- A push-button for the display unit of a digital height gauge. The finger presses it, and a rubber mat behind it makes the contact and returns it.
- Datum: the inner face of the housing's front wall, on the key's axis; plus is outward.
- Housing: 2 mm wall with a 5.8 mm round hole, dished on the outside. The key is put in from behind and must not come out at the front.
- Mat: a rubber plunger, 3.2 mm across, whose free end stands at +1.1 mm. The mat's flat top lies at -2.6 mm. From it a cone, 7.2 mm across at its foot, rises to meet the plunger at -1.1 mm, and folds when the key is pressed.
- Travel: 0.6 mm. The key should still stand proud of the front when pressed.
- Room: behind the wall, a rib round the display comes within 5.9 mm of the axis.
- Finger force about 2 N, with oily hands.
- Two in each gauge, so 6,000 a year.

The head is 5.5 mm across at its foot and 5.4 mm at the top, which gives it draft and 0.15 to 0.2 mm of clearance in the hole. It ends 3 mm from the wall's inner face. That is 1 mm proud of the front at rest and 0.4 mm when pressed. A 0.8 mm radius softens the edge under the finger.

A 7.3 mm flange behind the wall overlaps the hole by 0.75 mm all round and keeps the key in. It is 1 mm thick, and at full travel still clears the mat's flat top by 1 mm. The top of the free mat's cone lies only 0.1 mm behind the flange and moves back with the key, so the flange should not be made thicker.

The plunger sits in a 3.2 mm recess that centres the key on it. The recess is 2 mm deep and ends at +1.0 mm, so the mat is squeezed 0.1 mm and holds the flange against the wall without rattle. It also leaves only 2 mm of plastic above it, so the top does not sink as it cools.

ABS, injection-moulded, needs no further work and is tough enough for 2 N.

CAD program (build123d, mm):

```python
"""Small key."""

from math import radians, tan
from build123d import *

DRAFT = 1
SMALL_KEY = 5.5
KEY_H = 3
KEY_FLANGE = 1
PLUNGER_D = 3.2
UP, DOWN = (Align.CENTER, Align.CENTER, Align.MIN), (Align.CENTER, Align.CENTER, Align.MAX)


def posts(places, d, top, foot, draft=DRAFT):
    """Drafted round posts, d across at their free end."""
    grown = d / 2 + abs(top - foot) * tan(radians(draft))
    with BuildPart() as part, Locations([(x, y, min(top, foot)) for x, y in places]):
        Cone(*((grown, d / 2) if top > foot else (d / 2, grown)), abs(top - foot), align=UP)
    return part.part


d = SMALL_KEY

with BuildPart() as part:
    add(posts([(0, 0)], d - 0.1, KEY_H, 0))
    fillet(part.edges().sort_by(Axis.Z)[-1], 0.8)
    Cylinder(d / 2 + 0.9, KEY_FLANGE, align=DOWN)
    Hole(PLUNGER_D / 2, KEY_FLANGE)

result = part.part
```
